This part drives a cleaning brush from a dry motor pod out into the sea, at 260 rpm and down to 200 m. From the front face of the pod's body, on which the nose's 10 mm flange sits, forward positive: the motor's 6 mm shaft ends at −40 mm, with a 2 mm key from −52 to −42, and may take no thrust. Two angular-contact bearings of 10 mm bore fill −37 to −25, their outer rings clamped, behind them a clear bore of 19.4 mm. A 10 mm bush spans −8 to 0, two lip seals for a 10 mm shaft 0 to 10, and a dirt seal 10 to 14. The brush has an 8 mm bore from 17 to 43 and an M5 set screw at 24. Peak torque is 0.85 N m. The sea pushes inward with 157 N, and the bristles' rim, 91 mm ahead, can be pushed sideways with 19 N. Ten a year.

Thrust must end in the bearings, so the motor only slides in. A 15 mm hub with a 6.2 mm bore and an open 2.1 mm keyway takes its shaft and key, and leaves 2 mm before the bore's end. The hub's shoulder meets the bearings at −37. A groove in front of them, 1.1 mm wide, takes a retaining ring, through which the sea's push reaches the inner rings.

The bearings' seat is 10.01 mm for a light press. Ahead of it the shaft is 9.96 mm, and ground where the seals run. From 14 to 17 mm a cone leads down to 7.96 mm for the brush: the seals slip over the thin end and up the cone without a cut lip. A flat, 3.2 mm from the axis, takes the set screw.

The thin end is the weak section: 19 × 74 = 1,406 N mm, or 28 MPa in bending. I turn the shaft from 316 bar for the sea water. Bare, it is too soft for the seals: it has about 200 HB, where PTFE lips under 20 bar want about 55 HRC, or 560 HB. They would wear a groove and let the sea into the pod. So I have it hard-chromed from 0 to 14 mm, which gives about 900 HV, where 55 HRC is about 600 HV. The steel is turned to 9.86 mm there, and the chrome is 0.05 mm thick once ground to the 9.96 mm. Its front edge is polished into the cone, so that it can't cut a lip on the way in.

The part in CadQuery (millimetres):

```python
"""Brush shaft."""

import math
import cadquery as cq

POD_WALL = (-57, -52)
POD_NOSE_T = 10
BEARING_Z = -37
BEARING = (10, 22, 6)
PUSH_D = 10
KEY, KEY_Z, KEY_PLAY, HUB_BORE = (2, 10), 10, 0.1, 6.2
BEARING_FACE = BEARING_Z + 2 * BEARING[2]
HUB_R = 7.5
CLIP_GROOVE = (4.8, BEARING_FACE + 1.1)  # radius and far flank, for a DIN 471 ring 10 x 1
V_RING_L = 4
DRIVE_HUB = [(0, -38), (HUB_BORE / 2, -38), (HUB_BORE / 2, -53, 0.5), (HUB_R, -53, 0.5), (HUB_R, BEARING_Z, 1), (BEARING[0] / 2 + 0.005, BEARING_Z),
             (BEARING[0] / 2 + 0.005, BEARING_FACE), (CLIP_GROOVE[0], BEARING_FACE), CLIP_GROOVE, (PUSH_D / 2 - 0.02, CLIP_GROOVE[1])]
BRUSH_HUB_Z = 17
BRUSH_DISC = (30, 46)
BRUSH_BORE, BRUSH_SET_Z, BRUSH_FLAT = 8, 24, 3.2
# Hard chrome under the seals, from z = 0 to 14: 0.05 thick once ground, and polished into the cone. The profile gives finished sizes.
BRUSH_SHAFT = [*DRIVE_HUB, (PUSH_D / 2 - 0.02, POD_NOSE_T + V_RING_L), (BRUSH_BORE / 2 - 0.02, BRUSH_HUB_Z),
               (BRUSH_BORE / 2 - 0.02, BRUSH_DISC[1] - 4, 0.3), (0, BRUSH_DISC[1] - 4)]
BRUSH_FLAT_Z = (BRUSH_SET_Z - 4, BRUSH_SET_Z + 4)


def chamfered(profile):
    """The points of a half section, with its chamfers cut."""
    points = []
    for before, corner, after in zip(profile[-1:] + profile[:-1], profile, profile[1:] + profile[:1]):
        if len(corner) == 2:
            points.append(corner)
            continue
        for other in (before, after):
            share = corner[2] / math.dist(corner[:2], other[:2])
            points.append(tuple(a + (b - a) * share for a, b in zip(corner[:2], other)))
    return points


KEY_SLOT_END = POD_WALL[0] + KEY_Z + KEY[1] / 2 + 2


def keyed_shaft(profile):
    """The keyway is a slot through the hub's wall, open toward the motor."""
    keyway = (
        cq.Workplane("YZ")
        .center(0, POD_WALL[0])
        .slot2D(2 * (KEY_SLOT_END - POD_WALL[0]), KEY[0] + KEY_PLAY, 90)
        .extrude(HUB_R)
    )
    return (
        cq.Workplane("XZ")
        .polyline(chamfered(profile))
        .close()
        .revolve(360, (0, 0, 0), (0, 1, 0))
        .cut(keyway)
    )


flat = cq.Workplane("XY", origin=(BRUSH_FLAT, -PUSH_D, BRUSH_FLAT_Z[0])).box(
    PUSH_D - BRUSH_FLAT, 2 * PUSH_D, BRUSH_FLAT_Z[1] - BRUSH_FLAT_Z[0], centered=False
)

result = keyed_shaft(BRUSH_SHAFT).cut(flat)
```
